Please design the cover for the back of a robot's elbow drive, where a cable plugs in.

The datum is the face of the arm's ring, 64 mm across, on the drive's axis. The drive's rear, 57.6 mm across, stands 8 mm proud of it. Two M2 threads lie in the drive's rim, 27 mm from the axis and opposite each other. They start 3.5 mm below the rear face and are reached through open slots.

At 90° to both threads, a 3 mm cable comes up beside the drive, its centre 38 mm from the axis. It bends inward and enters a notch in the rim, just below the rear face.

The cap carries no load beyond knocks and handling. It is visible, so it should look finished. Indoors, dry, 3,000 a year.

A thin visible shell with screw posts, 3,000 times a year, suits injection moulding. PC-ABS takes knocks well, and colour in the plastic saves painting.

The outline is a 31.7 mm radius round the drive, drawn out to a 7 mm radius centred 36.5 mm from the axis. With a 2 mm wall, that nose is a duct reaching 41.5 mm inside, about 2 mm past the cable's outer edge.

Two posts rest on the drive's rear face and set the height: the cap's rim then floats 0.4 mm off the arm's ring, so the screws never bend the shell. Each post has a 2 mm floor under an M2 head and a 4.2 mm counterbore that sinks it.

The cap is 12 mm high, leaving 2.4 mm over the drive. A 5 mm rounded edge keeps it from catching, and the sides have 1° of draft so that it leaves the mould.

The part in CadQuery (millimetres):

```python
"""Elbow cap. Its rim lies on z = 0, which is 0.4 mm off the face of the arm's ring; Z points away from the arm, and X from the drive's axis toward the cable."""

import math
import cadquery as cq

LEAD = 0.5  # lead-in chamfers
SHELL = 2  # moulded covers
POST_OD, POST_BORE, POST_FLOOR = 7, 4.2, 2  # screw post of a cover, for M2
CLEARANCE = 2.4
OD, LENGTH, STATOR_OD = 58, 53, 50
OUTLINE = ((0, 31.7), (36.5, 7))  # x and radius of each end
BASE, HEIGHT, EDGE = 45.4, 12, 5


def polar(r, degrees):
    return r * math.cos(math.radians(degrees)), r * math.sin(math.radians(degrees))


def drafted(d, at, height, draft=1):
    """A cone that widens from d by the draft."""
    return cq.Solid.makeCone(d / 2, d / 2 + height * math.tan(math.radians(draft)), height, cq.Vector(*at))


def cup(height, radius, wall=0):
    """A cap that stands on z = 0, drafted, with a round top edge; with wall, the room inside it."""
    below = 1 if wall else 0
    (xa, ra), (xb, rb) = [(x, r - wall) for x, r in OUTLINE]
    angle = math.degrees(math.acos((ra - rb) / (xb - xa)))
    ua, va = polar(ra, angle)
    ub, vb = polar(rb, angle)
    return (
        cq.Workplane("XY", origin=(0, 0, -below))
        .moveTo(xa + ua, va)
        .threePointArc((xa - ra, 0), (xa + ua, -va))
        .lineTo(xb + ub, -vb)
        .threePointArc((xb + rb, 0), (xb + ub, vb))
        .close()
        .extrude(height - wall + below, taper=1)
        .faces(">Z")
        .edges()
        .fillet(radius - wall)
    )


rim_radius = (OD + STATOR_OD) / 4
post_at = LENGTH - BASE
spots = [(0, rim_radius), (0, -rim_radius)]

inside = cup(HEIGHT, EDGE, SHELL)
for x, y in spots:
    inside = inside.cut(cq.Workplane(obj=drafted(POST_OD, (x, y, post_at), 10)))

cap = cup(HEIGHT, EDGE).cut(inside)

# counterbored holes in the screw posts
for x, y in spots:
    cap = cap.cut(cq.Workplane(obj=drafted(POST_BORE, (x, y, post_at + POST_FLOOR), 10)))
screw_holes = (
    cq.Workplane("XY", origin=(0, 0, post_at - LEAD))
    .pushPoints(spots)
    .circle(CLEARANCE / 2)
    .extrude(LEAD + POST_FLOOR + 1)
)

result = cap.cut(screw_holes)
```
